The lift drive of a camera drone stands on this plate. Datum: centre of the top face, y aft.

- Lead screw at (0, 0), journal 5 mm, passing down. It stands on a thrust bearing 15 mm across and 4 mm high, and is guided by a 7 mm bush from below. Thrust: 820 N down on landing.
- Gear motor above, shaft down, at (0, -26): body 24 mm, boss 12 mm, four M2.5 on a 17 mm circle.
- Two 6 mm pillars at x = ±17, screwed from below with M3.
- Frame plates at y = ±39, with M3 screws at x = ±20, 3.5 mm down.
- Belly screws, M3 from below, at (±22.5, ±22).
- A sensor board 18 × 1.6 mm stands at y = 12 to 13.6; its lead passes down behind it.

Cables 5 mm thick slant down and outward past the long edges: level with the top face, near y = 28, their centres lie at x = ±30. Quantity: 120 a year.

Screw, motor and pillars must stand square and at exact centres, or gears and nut bind. So I mill the plate from 6061 and cut the bearing, motor and pillar seats in one set-up.

It is 54 × 78 × 7 mm: the length fills the frame, and the width clears the cables, by little more than 0.5 mm. The thrust bearing sinks 4 mm into a 15.2 mm seat, which leaves 3 mm below for the bush. The motor sits 4 mm deep, and the pillars 3 mm deep.

Landing bends the plate between the frame plates: 820 N × 78 mm / 4 = 16 N m. At the middle, about 27 mm of full width remains between the seats, which gives 73 MPa, well within 6061-T6.

A slot 2 mm deep holds the sensor board's foot. The window behind it passes the lead and saves weight.

The part in OpenSCAD (millimetres):

```openscad
// Base plate.

$fn = 96;

PLATE_X = 27;
PLATE_Y = 39;
BOARD_T = 1.6;
BASE_SCREW_X = 20;
BELLY_SCREW = [22.5, 22];
LEAD_IN = 0.3;
PILLAR_X = 17;
PILLAR_D = 6;
PILLAR_SEAT = 3;
BASE_T = 7;
BRIDGE_W = 24;
MODULE = 1;
PINION_TEETH = 22;
WHEEL_TEETH = 30;
GEARMOTOR_SEAT = 4;
GEARMOTOR_PCD = 17;
THRUST_CAGE = 2;
THRUST_WASHER = 1;
THRUST_SEAT = 15.2;
SCREW_BUSH_D = 7;
THRUST_H = THRUST_CAGE + 2 * THRUST_WASHER;

GEAR_CENTRES = MODULE * (PINION_TEETH + WHEEL_TEETH) / 2;
SIGNS = [1, -1];
M3_PITCH = 0.5;
M3_TAP_DRILL = 2.5;
eps = 0.01;

module oblong(u0, u1, v0, v1, radius) {
    translate([u0 + radius, v0 + radius])
        offset(r = radius)
            square([u1 - u0 - 2 * radius, v1 - v0 - 2 * radius]);
}

module slot(a, b, width) {
    hull()
        for (p = [a, b])
            translate(p) circle(d = width);
}

// Bore from z = 0 up to depth, open at z = 0.
module hole(d, depth) {
    translate([0, 0, -eps]) cylinder(d = d, h = depth + eps);
}

// Bore through the whole plate.
module through(d) {
    translate([0, 0, -BASE_T - eps]) cylinder(d = d, h = BASE_T + 2 * eps);
}

// Blind M3 thread, drilled two pitches deeper.
module tapped(depth) {
    hole(3, depth);
    hole(M3_TAP_DRILL, depth + 2 * M3_PITCH);
}

// Fitting bore with a lead-in.
module seat(d, depth) {
    rotate_extrude()
        polygon([
            [0, -eps],
            [d / 2 + LEAD_IN, -eps],
            [d / 2 + LEAD_IN, 0],
            [d / 2, LEAD_IN],
            [d / 2, depth],
            [0, depth]
        ]);
}

difference() {
    translate([0, 0, -BASE_T])
        linear_extrude(BASE_T)
            oblong(-PLATE_X, PLATE_X, -PLATE_Y, PLATE_Y, 2);

    // Thrust bearing and screw bush
    mirror([0, 0, 1]) seat(THRUST_SEAT, THRUST_H);
    translate([0, 0, -BASE_T]) seat(SCREW_BUSH_D, BASE_T);

    // Gearmotor
    translate([0, -GEAR_CENTRES, 0]) {
        through(12);
        mirror([0, 0, 1]) hole(24.3, GEARMOTOR_SEAT);
        for (k = [0:3])
            rotate([0, 0, 45 + k * 90])
                translate([GEARMOTOR_PCD / 2, 0, 0])
                    through(2.7);
    }

    // Pillars
    for (s = SIGNS)
        translate([s * PILLAR_X, 0, 0]) {
            mirror([0, 0, 1]) seat(PILLAR_D, PILLAR_SEAT);
            through(3.4);
        }

    // Belly screws
    for (a = SIGNS, b = SIGNS)
        translate([a * BELLY_SCREW[0], b * BELLY_SCREW[1], 0])
            through(3);

    // Window
    translate([0, 0, -BASE_T - eps])
        linear_extrude(BASE_T + 2 * eps)
            oblong(-15, 15, 18, PLATE_Y - 4, 4);

    // Board slot
    translate([0, 0, -2])
        linear_extrude(2 + eps)
            slot([-9.2, BRIDGE_W / 2 + BOARD_T / 2], [9.2, BRIDGE_W / 2 + BOARD_T / 2], 1.8);

    // Base screws, from both ends
    for (s = SIGNS, a = SIGNS)
        translate([a * BASE_SCREW_X, s * PLATE_Y, -BASE_T / 2])
            rotate([s * 90, 0, 0])
                tapped(8);
}
```
